Job: the second rim of a small track wheel, on the side toward the vehicle. Measure from the track's middle plane toward the vehicle.

1. It sits on the ABS sleeve of the wheel's other half: 6.6 mm across, with a step at 4.1 mm and its end, chamfered by 0.3 mm, at 7 mm. The joint is permanent.
2. It supports a belt whose inner face runs 15.3 mm from the axis and whose edge is at 8.5 mm.
3. The belt's guide horns take up the first 1.7 mm.
4. A fixed suspension tower stands at 11 mm. The wheel's own swing arm comes nearer: its pivot hub, 5.2 mm across and 12.5 mm from the wheel's axis, ends at 10 mm, and its stub, 6.9 mm across and on the wheel's axis, ends at 7.2 mm. Play in the bearings can tilt the rim by 1 mm.
5. Load: up to 7.5 N on the wheel, shared by both rims.
6. Quantity: 36,000 a year, for indoor use.

The swing arm's pivot hub sets the width. The rim ends at 8.5 mm, level with the belt's edge, which leaves 1.5 mm to that hub and 0.5 mm when the wheel tilts. The arm's stub reaches into the dish and ends 0.2 mm short of the wheel; if the wheel also slides that far, 0.3 mm is left. It starts at 2.5 mm, so the horns pass with 0.8 mm to spare.

I mould it in ABS, the sleeve's own material, so solvent cement welds the two. The bore is 6.7 mm and holds the sleeve over 2.6 mm, up to its chamfer, about 54 mm² of joint. The back of the dish lands on the step, which sets the gap between the rims without a jig.

Rim, dish and hub are one wall of about 1.1 mm, open at the back for the mould's core. It thickens to 1.8 mm at the rim's closed end, where a slight sink, facing the vehicle, does no harm. Eight ribs about 1 mm thick tie the rim to the dish.

The model, in CadQuery:

```python
"""Wheel inner."""

from math import radians, tan
import cadquery as cq

DRAFT = 0.6
WHEEL_D, WHEEL_W, WHEEL_GAP, WHEEL_WALL = 30.6, 21, 5, 1.1
INNER_RIM = 8.5  # from the track's middle: a road wheel's inner half is the narrower one, and clears the swing arm's pivot hub by 1.5
RIM_W, DISH_FLOOR_R, DISH_FLOOR = 2.7, 7, 5.2
HUB_R = 4.5
HUB_END = 7
SLEEVE_R = 3.3


def slope(length):
    """What the draft takes off a face of that length."""
    return length * tan(radians(DRAFT))


def wheel_section(d, bore_r, face=WHEEL_W / 2):
    """Rim, dish and hub of one wheel half."""
    r, back, t = d / 2, WHEEL_GAP / 2, WHEEL_WALL
    dish, lean = r - RIM_W, slope(face - back)
    return (
        cq.Workplane("XZ")
        .polyline([(DISH_FLOOR_R, DISH_FLOOR), (HUB_R, DISH_FLOOR), (HUB_R - 0.3, HUB_END), (bore_r, HUB_END),
                   (bore_r, DISH_FLOOR - t), (DISH_FLOOR_R + 0.3, DISH_FLOOR - t)])
        .radiusArc((dish + 0.4, face - 1.8), -13)
        .polyline([(r - t - lean, face - 1.8), (r - t, back), (r, back), (r - lean, face - 0.8)], includeCurrent=True)
        .radiusArc((r - lean - 0.8, face), -0.82)
        .polyline([(dish + 1.1, face), (dish + 1, face - 0.4), (dish, face - 0.4)], includeCurrent=True)
        .radiusArc((DISH_FLOOR_R, DISH_FLOOR), 12)
        .close()
    )


def wheel_hollow(d, face=WHEEL_W / 2):
    """The room behind a wheel half, up to the middle of its wall."""
    dish, top, floor = d / 2 - RIM_W, face - 1.2, DISH_FLOOR - 0.5
    return (
        cq.Workplane("XZ")
        .polyline([(0, 0), (d / 2 - 0.5, 0), (d / 2 - 0.5, top), (dish + 0.1, top),
                   ((dish + DISH_FLOOR_R) / 2 + 0.5, floor + 0.4 * (top - floor)),
                   (DISH_FLOOR_R + 0.2, floor), (0, floor)])
        .close()
        .revolve(360, (0, 0, 0), (0, 1, 0))
    )


hollow = wheel_hollow(WHEEL_D, INNER_RIM)
ribs = (  # ribs from rim to dish
    cq.Workplane(cq.Plane(origin=(0, 0, INNER_RIM), xDir=(1, 0, 0), normal=(0, 0, -1)))
    .polarArray(WHEEL_D / 2 - 2.5, 0, 360, 8)
    .rect(5, 1.05)
    .extrude(INNER_RIM - WHEEL_GAP / 2 - 0.6, taper=DRAFT)
    .intersect(hollow)
)
wheel = wheel_section(WHEEL_D, SLEEVE_R + 0.05, INNER_RIM).revolve(360, (0, 0, 0), (0, 1, 0)).union(ribs)

result = wheel
```
